The body shell of a small warehouse truck is closed on top by a flat deck in the middle and a sloping cover on each side. Design the right one. x is from the middle, y from the front, z from the floor.

- Shell wall, 2 mm steel, outside corners at (200, 0), (375, 73), (375, 260) and (330, 305). It stops 6 mm short of the last corner, at (334.2, 300.8). Its top edge falls from z = 297 at x = 200 to 279 at x = 375. The cover stays on it for good.
- A drip gutter is welded along x = 200.
- Behind, the shell has no wall. The cover must close the back down to z = 230, over an inner skirt that ends at z = 262, and take an M5 screw at x = 308, z = 248.
- A loudspeaker with a 50 mm cone sits below, near (231, 82). The sound slots are 3 mm wide, in rings round (228, 82). The outer ring, radius 38 mm, runs on over the deck. A rubber seal under the cover closes the slots beside the cone.
- Visible, painted; 100 a year.

Top and back can be one sheet, which saves a visible seam at the rear. It is laser cut from 2 mm DC01, the same thickness as the wall it is TIG welded to, and the back is folded down by 90 degrees with a 2 mm inside radius.

The slope is 18 mm in 175 mm, or 5.9 degrees, so the flat outline is stretched by half a percent across to meet the wall. It is cut 0.2 mm short at the side for the weld. The back leg ends level at z = 230 although the top slopes, and laps the skirt by 32 mm. Its length is stretched by the same half percent; shortened by it instead, the leg would end at z = 230.7. It has one 5.5 mm hole for the screw.

At the rear corner, an outer edge square to the sloping bend would lean 5.3 mm inward on its way down, and the gap to the wall's end would grow from 2.3 mm to 5.8 mm, too wide to weld. So the bend ends at x = 330, and below it the edge drops plumb at x = 329.8. The wall's designer is asked to run the wall on by 4 mm at its full height, to 2 mm short of the corner, with its top edge on the same slope. That leaves an even gap of 0.7 mm for the weld.

Above the wall's new end, the short bend leaves a three-cornered recess of 4 by 4 mm. It is up to 2 mm deep, with a hole of 1.2 mm at its inner corner, and is filled with weld and ground flush. An edge that followed the wall's slant round the bend would need no such filling on top, but the wall would have to stop below the bend, and leave a hole of 3 by 2 mm there.

The grille is a 3 mm hole with rings of three, four and five slots at radii of 10, 21 and 38 mm. The bridges between the slots hold the sheet together. The outer ring is left open toward the deck, where its last slot continues.

The part in CadQuery (millimetres):

```python
"""Right shoulder. Drawn flat, from its inner front corner."""

import math
import cadquery as cq

BODY_HALF, BODY_L = 375, 305
FRONT_HALF, CORNER_Y, SIDE_END_Y, REAR_HALF = 200, 73, 260, 330
DECK_Z = 300
DECK_T = 3
SHELL_T = 2
SHELL_R = 3
SHOULDER_DROP = 18
NOTCH_Z = 230
SKIRT_T = 3
REAR_SCREW_X, REAR_SCREW_ZS = 308, (150, 248)
GRILLE_X, GRILLE_Y, GRILLE_RADII, GRILLE_SLOT = 228, 82, (10, 21, 38), 3
FITTING_R = 2
EDGE_BREAK = 0.3  # brushed onto the cut edges of the large plates and covers
CLEAR = {3: 3.4, 4: 4.5, 5: 5.5, 6: 6.6, 8: 9}
SHELL_TOP = DECK_Z - DECK_T
SLOPE = math.degrees(math.atan2(SHOULDER_DROP, BODY_HALF - FRONT_HALF))
SKIRT_IN = SHELL_T + SKIRT_T


def shoulder_plane(side=1):
    """The underside of a shoulder, from its inner front corner."""
    a = math.radians(SLOPE)
    return cq.Plane((side * FRONT_HALF, 0, SHELL_TOP), (math.cos(a), 0, -side * math.sin(a)), (side * math.sin(a), 0, math.cos(a)))


def grille_arc(centre, radius, middle, span):
    """A cutter for one curved slot with round ends."""
    half = GRILLE_SLOT / 2
    start, mid, end = (math.radians(middle + turn) for turn in (-span / 2, 0, span / 2))

    def at(r, angle, along=0):
        return (r * math.cos(angle) - along * math.sin(angle), r * math.sin(angle) + along * math.cos(angle))

    return (
        cq.Workplane("XY", origin=centre)
        .moveTo(*at(radius - half, start))
        .threePointArc(at(radius - half, mid), at(radius - half, end))
        .threePointArc(at(radius, end, half), at(radius + half, end))
        .threePointArc(at(radius + half, mid), at(radius + half, start))
        .threePointArc(at(radius, start, -half), at(radius - half, start))
        .close()
        .extrude(SHELL_T)
    )


stretch, lean = 1 / math.cos(math.radians(SLOPE)), math.tan(math.radians(SLOPE))
side, bend_y = (BODY_HALF - FRONT_HALF) * stretch - 0.2, BODY_L - SHELL_T - FITTING_R
back = (REAR_HALF + BODY_L - bend_y - FRONT_HALF) * stretch - 0.2
leg = (SHELL_TOP - NOTCH_Z) * stretch - FITTING_R
bend_end = (REAR_HALF - FRONT_HALF) * stretch  # from here the leg's outer edge drops plumb to its foot, beside the wall's end
foot = (bend_end + leg * lean) / stretch ** 2

bend = (
    cq.Workplane("XZ", origin=(0, bend_y, 0))
    .rect(bend_end, SHELL_T, centered=False)
    .revolve(90, (1, -FITTING_R), (0, -FITTING_R))
)
back_leg = (
    cq.Workplane("XZ", origin=(0, BODY_L, -FITTING_R))
    .polyline([(bend_end, 0), (foot, foot * lean - leg), (leg * lean, leg * lean * lean - leg), (0, 0)])
    .close()
    .extrude(SHELL_T)
    .union(bend)
)
# The outer edge is welded, and stays sharp
back_leg = (
    back_leg.edges("not(|X or |Y or |Z)")
    .filter(lambda e: e.Center().x < bend_end - 1)
    .chamfer(EDGE_BREAK)
)

shoulder = (
    cq.Workplane("XY")
    .polyline([(0, 0), (side, CORNER_Y), (side, SIDE_END_Y), (back, bend_y), (0, bend_y)])
    .close()
    .extrude(SHELL_T)
    .edges("|Z")
    .edges(">X")
    .fillet(SHELL_R + SHELL_T)
)
grille = ((GRILLE_X - FRONT_HALF) * stretch, GRILLE_Y, 0)
for radius, span, middles in zip(GRILLE_RADII, (75, 60, 36), ((60, 180, 300), (45, 135, 225, 315), (-100, -50, 0, 50, 100))):
    for middle in middles:
        shoulder = shoulder.cut(grille_arc(grille, radius, middle, span))
shoulder = shoulder.faces("|Z").edges("not >Y").chamfer(EDGE_BREAK)
shoulder = shoulder.cut(cq.Workplane("XY", origin=grille).circle(GRILLE_SLOT / 2).extrude(SHELL_T))

screw = shoulder_plane().toLocalCoords(cq.Vector(REAR_SCREW_X, BODY_L, REAR_SCREW_ZS[1]))
shoulder = shoulder.union(back_leg).cut(
    cq.Workplane("XZ", origin=screw.toTuple()).circle(CLEAR[5] / 2).extrude(SKIRT_IN)
)

result = shoulder
```
